- Connects a gearmotor's shaft to a model-car wheel and carries that wheel.
- All distances run outboard from the motor's face.
- Shaft: 6 mm, ends at 16 mm. From 7 mm on it has a flat, 2.5 mm from the axis. A fixed boss, 12 mm across, ends at 6 mm.
- Wheel: a hexagon socket, 12.15 mm across flats and 5 mm deep, with its floor at 23 mm. Its corners and floor edge have 0.9 mm radii. Behind the floor is a 2.5 mm web with a 4.2 mm hole for an M4 screw.
- Torque: 0.45 N m when blocked, in both directions. Radial bumps: 40 N at 23 mm.
- The wheel comes off often; the shaft joint seldom.
- 3,000 a year, used indoors.

The wheel wants a 12 mm hexagon and the shaft a round bore, so I turn it from 12 mm hexagon bar. Brass C360 cuts and taps cleanly; nickel plating finishes it.

It is 16.5 mm long, from 0.5 mm off the fixed boss to the socket's floor. A 6 mm bore, 10 mm deep, takes 9.5 mm of shaft. The last 6.5 mm is tapped M4 for the wheel screw.

An M3 set screw bears on the shaft's flat, 5 mm from the inner end. At 0.45 N m the flat pushes on the edge of its 2 mm tip with about 450 N. Over 2.95 mm of thread that is 450 / (π x 3 x 2.95) = 16 MPa, which brass holds.

The hexagon is 6 mm long for a 5 mm socket. Sharp corners would ride on the socket's radii, so they are turned to 13.5 mm, and the end tapers to 10.2 mm over 1.2 mm. The wheel then seats on the floor.

The model, in OpenSCAD:

```openscad
// Rear coupling. Z runs outboard from its inner end, which lies 6.5 mm from the motor's face.

$fn = 96;

eps = 0.01;
EDGE = 0.3;  // chamfer on turned ends
WHEEL_HEX = 12;  // the 12 mm hexagon of 1:10 model cars
WHEEL_HEX_LENGTH = 6;
// the hexagon's corners and end are turned to clear the socket's 0.9 mm radii
HEX_CORNER_D = 13.5;
HEX_LEAD_D = 10.2;
HEX_LEAD = 1.2;
SHAFT_D = 6;
COUPLING_D = 11.9;
COUPLING_L = 16.5;
COUPLING_BORE = 10;
SET_SCREW_Z = 5;

module hexagon(across_flats) {
    circle(r = across_flats / 2 / cos(30), $fn = 6);
}

// A round neck from z = 0 with the wheel's hexagon at its far end.
module hex_hub(length, neck) {
    step = length - WHEEL_HEX_LENGTH;
    corner = HEX_CORNER_D / 2;
    intersection() {
        linear_extrude(length) hexagon(WHEEL_HEX);
        rotate_extrude()
            polygon([
                [0, 0], [neck / 2 - EDGE, 0], [neck / 2, EDGE], [neck / 2, step], [corner, step],
                [corner, length - HEX_LEAD], [HEX_LEAD_D / 2, length], [0, length]
            ]);
    }
}

difference() {
    hex_hub(COUPLING_L, COUPLING_D);
    translate([0, 0, -eps])
        cylinder(d = 4, h = COUPLING_L + 2 * eps);
    translate([0, 0, -eps])
        cylinder(d = SHAFT_D, h = COUPLING_BORE + eps);
    translate([0, 0, -eps])
        cylinder(r1 = SHAFT_D / 2 + EDGE + eps, r2 = SHAFT_D / 2, h = EDGE + eps);
    translate([0, 0, SET_SCREW_Z])
        rotate([-90, 0, 0])
            cylinder(d = 3, h = COUPLING_D);
}
```
